The head of our glass lifter swings about a pivot on a knuckle and locks straight ahead or 90° to either side. You have the knuckle's top plate, which the lock pin enters. x runs forward from the swing axis.

- Pivot boss: 39 mm in diameter, on the axis, set in the plate.
- Lever foot: 40 mm square bar, from x -88 to -48, passing up through the plate.
- Two upright cheeks below, outer faces 41 mm either side of centre. Boss, foot and cheeks are all fixed to the plate.
- Lock pin: 20 mm, 36 mm from the axis, enters from above by 8.5 mm, with a 1 mm chamfer.
- The swinging fork's back plate passes 52 mm from the axis.

With the axis level, the pin alone holds 920 N m. Expect grit and rain. 100 a year.

The pin pushes with 920 N m / 36 mm = 25.6 kN. It bears on 20 x 7.5 mm once its chamfer is taken off, which makes 170 MPa, so I use S355. At 10 mm thick, the plate is deeper than the pin reaches.

Its front is a 50 mm radius about the axis, 2 mm short of the fork's back. That leaves only 3.75 mm outside each lock hole. The pin pushes along this rim, not outward through it, but the spot is highly stressed and belongs in the proof test.

Three holes of 20.5 mm sit at 0° and ±90°; the half millimetre lets the pin drop in easily. The sides draw in from the round front to the cheeks' outer faces. A notch 40.4 mm wide, open at the rear, takes the lever foot.

The outline is laser-cut and the lock holes drilled in a jig. Powder coat follows welding.

CAD program (build123d, mm):

```python
"""Swing plate. The swing axis stands at x = 113 (SWING_X), not at the origin; z runs up from the plate's underside."""

import math
from collections import namedtuple
from build123d import *

Drilled = namedtuple("Drilled", "at way d depth kind blind", defaults=["plain", False])
Turned = namedtuple("Turned", "start outside inside edge", defaults=[(), 0.5])
Z = Vector(0, 0, 1)
PITCH = {2.5: 0.45, 5: 0.8, 6: 1, 8: 1.25, 10: 1.5, 12: 1.75, 16: 2}
CLEAR = {5: 5.5, 6: 6.6, 8: 9, 10: 11, 12: 13, 16: 16.5}
FORK_PLAY = 0.3  # each side of a sleeve in its welded and coated fork; the bolt draws the cheeks in
PLATE_T = 8  # thickness of the knuckle's cheeks
MAST_W = 60
BOSS_D = 40
BUSH_D = 30
BUSH_FLANGE = 2
PIVOT_PLAY = 0.2
BOOM_SPAN, TILT_SPAN, SWING_SPAN = MAST_W, 66, 85
BOOM_BOSS_HALF, TILT_BOSS_HALF, SWING_BOSS_HALF = (span / 2 - FORK_PLAY - PIVOT_PLAY - BUSH_FLANGE for span in (BOOM_SPAN, TILT_SPAN, SWING_SPAN))
BOOM_BOSS, TILT_BOSS, SWING_BOSS = (Turned(-half, [(BOSS_D - 1, half)], [(BUSH_D, half)]) for half in (BOOM_BOSS_HALF, TILT_BOSS_HALF, SWING_BOSS_HALF))
KNUCKLE_HALF = TILT_SPAN / 2 + PLATE_T
LEVER_SIZE = 40
SWING_X = 113
LEVER_FOOT_X = 45
LEVER_FOOT_FRONT = LEVER_FOOT_X + LEVER_SIZE / 2
SWING_INDEX_R, SWING_PLATE_R, SWING_PLATE_T, PLUNGER_PIN_D = 36, 50, 10, 20  # with the pane flat, the pin alone holds the head against swinging
SWING_PLATE_HOLES = [Drilled(Vector(SWING_X, 0, SWING_PLATE_T) + at.position, -Z, PLUNGER_PIN_D + 0.5, SWING_PLATE_T) for at in PolarLocations(SWING_INDEX_R, 3, -90, 270)]


def polar(r, degrees, centre=(0, 0)):
    return centre[0] + r * math.cos(math.radians(degrees)), centre[1] + r * math.sin(math.radians(degrees))


def wrapped(circles):
    """A sketch drawn anticlockwise and tight round (x, y, r) circles; a negative r is a hollow."""
    tangents = []
    for (ax, ay, ar), (bx, by, br) in zip(circles, circles[1:] + circles[:1]):
        normal = math.degrees(math.atan2(by - ay, bx - ax) - math.acos((ar - br) / math.hypot(bx - ax, by - ay)))
        tangents.append((polar(ar, normal, (ax, ay)), polar(br, normal, (bx, by))))
    with BuildSketch() as sketch:
        with BuildLine():
            for (a, b), (c, _) in zip(tangents, tangents[1:] + tangents[:1]):
                Line(a, b)
                if math.dist(b, c) > 1e-6:
                    TangentArc(b, c, tangent=Vector(b) - Vector(a))
        make_face()
    return sketch.sketch


def drill_depth(hole):
    """How deep the drill's full diameter goes: two pitches under a blind thread."""
    return hole.depth + 2 * PITCH[hole.d] if hole.kind == "tapped" and hole.blind else hole.depth


def drill(holes):
    """Cuts drilled, tapped, reamed and countersunk holes in the piece that is being built."""
    up = (Align.CENTER, Align.CENTER, Align.MIN)
    for hole in holes:
        d = CLEAR[hole.d] if hole.kind == "sunk" else hole.d
        core = d - PITCH[d] if hole.kind == "tapped" and hole.blind else d
        with Locations(Plane(hole.at, z_dir=hole.way)):
            Cylinder(d / 2, hole.depth, align=up, mode=Mode.SUBTRACT)
            if hole.kind == "sunk":
                Cone(1.12 * hole.d, 0, 1.12 * hole.d, align=up, mode=Mode.SUBTRACT)
            if hole.blind and hole.kind != "flat":
                Cylinder(core / 2, drill_depth(hole), align=up, mode=Mode.SUBTRACT)
                with Locations((0, 0, drill_depth(hole))):
                    Cone(core / 2, 0, 0.3 * core, align=up, mode=Mode.SUBTRACT)


def pierce(places, d):
    """Round holes through a plate that lies on the XY plane."""
    with Locations(*places):
        Hole(d / 2)


def slab(x, y, z, mode=Mode.ADD):
    """A block between two values on each axis."""
    with Locations((sum(x) / 2, sum(y) / 2, sum(z) / 2)):
        Box(abs(x[1] - x[0]), abs(y[1] - y[0]), abs(z[1] - z[0]), mode=mode)


rear = LEVER_FOOT_X - LEVER_SIZE / 2 - 3
with BuildPart() as plate:
    extrude(wrapped([(rear, -KNUCKLE_HALF, 0), (SWING_X, 0, SWING_PLATE_R), (rear, KNUCKLE_HALF, 0)]), SWING_PLATE_T)
    pierce([(SWING_X, 0)], SWING_BOSS.outside[0][0] + 0.3)
    slab((rear, LEVER_FOOT_FRONT), (-LEVER_SIZE / 2 - 0.2, LEVER_SIZE / 2 + 0.2), (0, SWING_PLATE_T), Mode.SUBTRACT)
    drill(SWING_PLATE_HOLES)

result = plate.part
```
